Datum: the gear motor's mounting face, z forward.

- Job: carry the gearbox's torque out to a customer's hub.
- Hub: 8 mm long, bore 4 mm, set screw on a flat that leaves 3.5 mm. The shaft ends between z 13 and 16.
- Bush: bronze, bore 4 H7, z −6 to +2.
- E-clip DIN 6799 for a 3.2 mm groove, 0.6 thick, bears on the bush's front.
- Output carrier: pressed on from z −8.7 to −6.3; its hole is 3.95 mm with two flats 2.98 apart.
- Shim: steel ring, bore 4.06 mm, 8 mm across and 0.2 thick, loose on the shaft between carrier and bush, z −6.3 to −6.1.
- The last sun gear's 1.45 mm pip enters the rear end by 0.85 mm and needs 0.05 mm of float all round.
- Loads: 0.5 N m at stall, 20 N sideways at z 10.5, 15 N endways; about 56 rpm, both ways.
- Dry indoor air; 200,000 a year.

A set screw bites the flat and a bronze bush rubs the journal, so the shaft is 420 stainless steel: turned, milled, hardened, then ground. The journal is 3.97 mm, for 0.03 of running play in the bush.

It ends at z 14.5, with a flat along the last 8 mm. The clip groove starts level with the bush's front and is 0.65 wide. It is also where bending is worst: 20 N × 8.5 mm over a 3.2 mm core gives 53 MPa before the notch, which is low for hardened steel.

At the tail, two flats 3 mm apart run the full 2.4 mm of the carrier, so the torque doesn't rest on the press fit alone. Even counted as a 3 mm round with the 1.55 mm socket in it, that section sees only about 102 MPa in torsion at stall. A 0.5 mm chamfer leads the tail into the carrier. The socket in the rear end is 1.55 mm wide and 1.1 deep, so the pip floats and never touches bottom.

CAD program (OpenSCAD, mm):

```openscad
// Output shaft. z = 0 lies in the mounting face; the outer flat faces +x.

$fn = 96;

OUTPUT_T = 2.4;
SOCKET_D = 1.55;
SOCKET_H = 1.1;
RUNNING = 0.03;
BOSS_H = 2;
SHAFT_D = 4;
SHAFT_OUT = 14.5;
SHAFT_CHAMFER = 0.3;
OVER_FLAT = 3.5;
FLAT_L = 8;
TAIL_FLATS = 3; // two flats drive the output carrier
TAIL_CHAMFER = 0.5;
JOURNAL_D = SHAFT_D - RUNNING;
FLAT_X = OVER_FLAT - JOURNAL_D / 2;
GROOVE_D = 3.2; // for an E-clip DIN 6799 3.2
GROOVE_W = 0.65;
SHIM_PLAY = 0.1; // the shim is picked to the bush's measured length, for 0.05 to 0.2 of end play in all
BUSH_L = 8;
SHIM_T = 0.2;
BUSH_Z = BOSS_H - BUSH_L;
SHIM_Z = BUSH_Z - SHIM_PLAY - SHIM_T;
OUTPUT_Z = SHIM_Z - OUTPUT_T;

eps = 0.01;

module shaft() {
    r = JOURNAL_D / 2;
    rotate_extrude()
        polygon([
            [0, OUTPUT_Z],
            [r - TAIL_CHAMFER, OUTPUT_Z],
            [r, OUTPUT_Z + TAIL_CHAMFER],
            [r, SHAFT_OUT - SHAFT_CHAMFER],
            [r - SHAFT_CHAMFER, SHAFT_OUT],
            [0, SHAFT_OUT]
        ]);
}

module groove() {
    translate([0, 0, BOSS_H])
        linear_extrude(GROOVE_W)
            difference() {
                circle(r = SHAFT_D);
                circle(d = GROOVE_D);
            }
}

module flat() {
    translate([FLAT_X, -SHAFT_D / 2, SHAFT_OUT - FLAT_L])
        cube([SHAFT_D, SHAFT_D, FLAT_L + eps]);
}

module socket() {
    translate([0, 0, OUTPUT_Z - eps])
        cylinder(d = SOCKET_D, h = SOCKET_H + eps);
}

module tail_flats() {
    for (side = [-1, 1])
        translate([side * (TAIL_FLATS + SHAFT_D) / 2, 0, OUTPUT_Z - eps])
            linear_extrude(OUTPUT_T + eps)
                square(SHAFT_D, center = true);
}

difference() {
    shaft();
    groove();
    flat();
    socket();
    tail_flats();
}
```
